In a pneumatic gripper this piece turns a piston's 7.68 mm lift into 6 mm of outward travel at each of two jaws, and pulls them back as it falls. Measured from the centre of its top in the lowest position, each jaw offers a greased T-slot leaning 38 degrees from the vertical, lower end outward, 9.8 mm wide and 3.12 between its faces, with a 5.3 neck between lips 2.5 thick; the slot's outer face crosses the top plane 9.3 from the centre. An 8 mm bore with an O-ring guides it below, and the piston's 8 mm socket, with its floor 23.8 down, is held by an M4 screw from beneath and pulls with 499 N or pushes with 539 N. The channel floor lies 6.1 down, with pockets to 8.6 between 9.1 and 16.1 from the centre, and a plate lies 7.9 above; yearly need, 4,000.

Both the wings and the rod slide under load, so the hook is one piece of 16MnCr5, case-hardened and ground where it runs. It is sawn from 10 mm flat bar; the rod is turned, the head's sides are milled down to 9.5 mm, and the wings are milled.

Each wing is 3 mm thick, which leaves 0.06 mm of play on either face of its slot. A web 4.5 mm wide passes the 5.3 mm neck, and the grooves beside it are 2.8 mm wide to clear the lips. The outer face pushes a jaw open, and the inner face pulls it shut.

The middle is cut off 5.7 mm down, 0.4 mm above the channel floor. The wings hang to 8.1 mm, into the pockets, for a longer bearing. Their tips have 0.5 mm chamfers to find the slots.

The rod is 7.95 mm in diameter, with a 7.6 mm neck for the grinding wheel to run out into. The neck reaches 9.1 mm down, which gives the wheel 1 mm below the wing tips. If it ended level with them, 8.1 mm down, the wheel would strike the turning wings before it left the rod. The rod's end is tapped M4 and chamfered to pass the O-ring.

The part in FreeCAD (millimetres):

```python
"""Wedge hook."""

from math import cos, radians, tan

import FreeCAD as App
import Part
from FreeCAD import Vector

DRILL_POINT = 118
THREAD_MOUTH = 0.2
WEDGE_ANGLE = 38  # from the piston axis
WEDGE_RATIO = tan(radians(WEDGE_ANGLE))
PISTON_Z = 3
PISTON_HEIGHT = 8.4
DISH_DEPTH = 3.5
PILOT_DEPTH = 1.8
ROD_BORE, ROD_PLAY = 8, 0.05  # hard anodising in the aluminium bore takes up half of the play, which leaves that of H7/f7
HOOK_Z, HOOK_WIDTH, HOOK_WEB = 29.9, 9.5, 4.5
WING_X, WING_TIP_X, WING_HEIGHT, WING_T, HOOK_GROOVE = 9.2, 14.8, 8.1, 3, 2.8
WING_LEAD = 0.5  # chamfers that lead each wing into its jaw
SADDLE_X, SADDLE_HEIGHT, NECK_D = 9.9, 5.7, 7.6  # the wings hang below the saddle; the neck is the grinding wheel's run-out
NECK_RUN_OUT = 1  # the neck reaches so far below the wing tips, to keep the wheel off them
ROD_D, ROD_LEAD, ROD_LEAD_ANGLE = ROD_BORE - ROD_PLAY, 0.8, 30
HOOK_LENGTH = HOOK_Z - (PISTON_Z + PISTON_HEIGHT - DISH_DEPTH - PILOT_DEPTH)
ROD_THREAD = (4, 0.7, 8, 9.5)  # d, pitch, depth, drilled
UPSIDE_DOWN = App.Rotation(Vector(1, 0, 0), 180)


def corners(x, y):
    return [(x, y), (-x, y), (-x, -y), (x, -y)]


def polygon_face(points):
    return Part.Face(Part.makePolygon(points + points[:1]))


def xz_face(outline, y=0):
    return polygon_face([Vector(x, y, z) for x, z in outline])


def revolved(outline):
    return xz_face(outline).revolve(Vector(0, 0, 0), Vector(0, 0, 1), 360)


def point_length(d):
    return d / 2 / tan(radians(DRILL_POINT / 2))


def stepped_hole(*steps, mouth):
    """A hole down from z = 0: steps of (diameter, depth), a chamfered mouth, a drill point."""
    (first, _), (last, deepest) = steps[0], steps[-1]
    outline, top = [(0, 0), (first / 2 + mouth, 0)], mouth
    for d, depth in steps:
        outline += [(d / 2, -top), (d / 2, -depth)]
        top = depth
    return revolved(outline + [(0, -deepest - point_length(last))])


def tapped_hole(thread, mouth=THREAD_MOUTH):
    d, pitch, depth, drilled = thread
    return stepped_hole((d, depth), (d - pitch, drilled), mouth=mouth)


def slope_x(inset, drop):
    """On the hook: x of the slope that lies inset behind the wing's outer face, at drop below the top."""
    return WING_X - inset / cos(radians(WEDGE_ANGLE)) + drop * WEDGE_RATIO


def hook_outline():
    side = [
        (SADDLE_X, -SADDLE_HEIGHT),
        (SADDLE_X, -WING_HEIGHT),
        (WING_TIP_X - WING_LEAD, -WING_HEIGHT),  # lead-in across the lower edge
        (WING_TIP_X, WING_LEAD - WING_HEIGHT),
        (WING_TIP_X, (WING_X - WING_TIP_X) / WEDGE_RATIO),
        (WING_X, 0),
    ]
    return side + [(-x, z) for x, z in reversed(side)]


hook = xz_face(hook_outline(), -HOOK_WIDTH / 2).extrude(Vector(0, HOOK_WIDTH, 0))

# Lead-ins on the wing tips, up both corners
for sx, sy in corners(1, 1):
    lead = polygon_face([
        Vector(sx * (WING_TIP_X - 2 * WING_LEAD), sy * (HOOK_WIDTH / 2 + WING_LEAD), 1),
        Vector(sx * (WING_TIP_X + WING_LEAD), sy * (HOOK_WIDTH / 2 - 2 * WING_LEAD), 1),
        Vector(sx * (WING_TIP_X + WING_LEAD), sy * (HOOK_WIDTH / 2 + WING_LEAD), 1),
    ])
    hook = hook.cut(lead.extrude(Vector(0, 0, -WING_HEIGHT - 2)))

# Grooves behind the wings, for the lips of the jaws
inner = WING_T + HOOK_GROOVE
groove = [(slope_x(inset, drop), -drop) for inset, drop in ((WING_T, 0), (inner, 0), (inner, WING_HEIGHT), (WING_T, WING_HEIGHT))]
for sx, sy in corners(1, 1):
    flank = xz_face([(sx * x, z) for x, z in groove], sy * HOOK_WEB / 2)
    hook = hook.cut(flank.extrude(Vector(0, sy * HOOK_WIDTH, 0)))

# Rod
rod = revolved([
    (0, -SADDLE_HEIGHT),
    (0, -HOOK_LENGTH),
    (ROD_D / 2 - ROD_LEAD * tan(radians(ROD_LEAD_ANGLE)), -HOOK_LENGTH),
    (ROD_D / 2, ROD_LEAD - HOOK_LENGTH),
    (ROD_D / 2, -WING_HEIGHT - NECK_RUN_OUT),
    (NECK_D / 2, -WING_HEIGHT - NECK_RUN_OUT),
    (NECK_D / 2, -SADDLE_HEIGHT),
])
rod_end = App.Placement(Vector(0, 0, -HOOK_LENGTH), UPSIDE_DOWN)
rod = rod.cut(tapped_hole(ROD_THREAD).transformed(rod_end.toMatrix()))

result = hook.fuse(rod).removeSplitter()
Part.show(result)
```
